Four of these covers, 1,200 a year, close the gap between a robot's fixed base and its turning column, where cables move, in a cleanroom that is wiped down daily. Measured from the vertical turning axis and the floor, each quarter lies on a conical rim of 428 mm radius at 92 mm height and 416 mm at 142 mm, held by four M5 screws 104 mm up, at 19.2° and 38.4° to either side of its middle. The turning column's lower edge is 293 mm up and spans radii from 367 to 385 mm; the cover must not touch it, carries only its own weight and the push of a cloth, and has to come off sideways with the robot in place. Behind the middle of one quarter stands a junction box, 220 mm wide, from 476 mm off the axis outward and up to 124 mm high. From 299 mm up, the column juts out beyond 385 mm on two sides.

A cover that is wiped every day and carries nothing can be thin bare sheet: 1.5 mm stainless, passivated, with no paint to chip. Each quarter is laser-cut as a flat ring sector and rolled to a cone, so it needs no forming tool.

The cone continues the rim's slope of about 14°, from 430 mm outside radius at 93 mm height to 382 mm at 287 mm. Its top edge thus ends under the column's edge, with 6 mm between them.

Each piece spans 89.6° instead of 90°, which leaves a 3 mm joint at the foot, so one quarter can be drawn off without loosening the next. The quarter at the junction box is drawn out 40 mm, lifted 36 mm and taken off over the box; the column is first turned so that neither overhang is above it. The 6 mm holes give the M5 screws 0.5 mm all round for the spread of rolled sheet.

CAD program (build123d, mm):

```python
"""Skirt."""

import math
from collections import namedtuple
from build123d import *

STOCK = 4  # machining allowance on castings
LEAD_IN = 1
PITCH = {3: 0.5, 4: 0.7, 5: 0.8, 6: 1, 8: 1.25, 10: 1.5, 12: 1.75, 16: 2}
DRILL_POINT, JIG_DRILL_POINT = 140, 118
Seat = namedtuple("Seat", "name face d depth cored fit over at", defaults=(0, False, STOCK, [(0, 0)]))
Holes = namedtuple("Holes", "name face at d depth kind through pitch", defaults=("drill", False, None))


def polar(radius, angle):
    return radius * math.cos(math.radians(angle)), radius * math.sin(math.radians(angle))


def radial(radius, angle, height, on=Plane.XY, rise=0):
    """The plane that touches a barrel or cone about the frame's z."""
    return Plane(on.location * Rot(0, 0, angle) * Pos(radius, 0, height) * Rot(0, 90 - rise, 0))


def outline(points, on=Plane.XY):
    """A sketch through (x, y) or (x, y, corner radius)."""
    flat = [p[:2] for p in points]
    clockwise = sum(a[0] * b[1] - a[1] * b[0] for a, b in zip(flat, flat[1:] + flat[:1])) < 0
    with BuildSketch(on) as sketch:
        Polygon(*(flat[::-1] if clockwise else flat), align=None)
        for x, y, radius in (p for p in points if len(p) == 3):
            fillet(sketch.vertices().sort_by_distance((x, y, 0))[0], radius)
    return sketch.sketch


def turn(profile, on=Plane.XY, mode=Mode.ADD, angle=360):
    """Revolves (radius, height) about the frame's z."""
    revolve(outline(profile, Plane(on.origin, on.x_dir, -on.y_dir)), Axis(on.origin, on.z_dir), angle, mode=mode)


def drilled(holes):
    """Diameter and full depth of the drill that opens these holes."""
    pitch = holes.pitch or PITCH.get(holes.d)
    if holes.kind == "tap":
        return round(holes.d - pitch + 0.01, 1), holes.depth + (0 if holes.through else 3 * pitch)
    if holes.kind == "ream":
        return round(holes.d) - 0.3, holes.depth + (0 if holes.through else 0.5)
    return holes.d, holes.depth


def machine(*features):
    """Cuts seats and holes out of the part in hand."""
    cutters = []
    for f in features:
        r = f.d / 2
        if isinstance(f, Seat):
            mouth = [(r, -LEAD_IN), (r + LEAD_IN, 0), (r + LEAD_IN, 0.5), (0, 0.5)] if f.fit else [(r, f.over + 0.5), (0, f.over + 0.5)]
            profile = [(0, -f.depth), (r, -f.depth), *mouth]
        else:
            d, depth = drilled(f)
            point = [(0, -depth - d / 2 / math.tan(math.radians((DRILL_POINT if f.kind == "tap" else JIG_DRILL_POINT) / 2))), (d / 2, -depth)]
            step = [] if f.kind == "drill" else [(d / 2, -f.depth), (r, -f.depth)]
            profile = [*([(0, -f.depth - 1), (r, -f.depth - 1)] if f.through else point + step), (r, 1), (0, 1)]
        with BuildPart(mode=Mode.PRIVATE) as cutter:
            turn(profile)
        cutters += [cutter.solid().moved(f.face.location * Pos(*p)) for p in f.at]
    add(cutters, mode=Mode.SUBTRACT)


SKIRT_LOW, SKIRT_HIGH, SKIRT_SHEET = (430, 93), (382, 287), 1.5  # outside radius and height
SKIRT_SLOPE = math.degrees(math.atan2(SKIRT_LOW[0] - SKIRT_HIGH[0], SKIRT_HIGH[1] - SKIRT_LOW[1]))
SKIRT_ANGLE = 89.6
SKIRT_SCREW_Z = 104
SKIRT_SCREW_ANGLES = (-38.4, -19.2, 19.2, 38.4)


def skirt_face(angle, inset=0):
    radius = SKIRT_LOW[0] - (SKIRT_SCREW_Z - SKIRT_LOW[1]) * math.tan(math.radians(SKIRT_SLOPE))
    return radial(radius, angle, SKIRT_SCREW_Z, rise=SKIRT_SLOPE).offset(-inset)


SKIRT_HOLES = [Holes("screws", skirt_face(a), [(0, 0)], 6, SKIRT_SHEET, through=True) for a in SKIRT_SCREW_ANGLES]

dr, dz = polar(SKIRT_SHEET, SKIRT_SLOPE)
section = [SKIRT_LOW, SKIRT_HIGH, (SKIRT_HIGH[0] - dr, SKIRT_HIGH[1] - dz), (SKIRT_LOW[0] - dr, SKIRT_LOW[1] - dz)]
with BuildPart() as skirt:
    turn(section, Plane.XY.rotated((0, 0, -SKIRT_ANGLE / 2)), angle=SKIRT_ANGLE)
    machine(*SKIRT_HOLES)

result = skirt.part
```
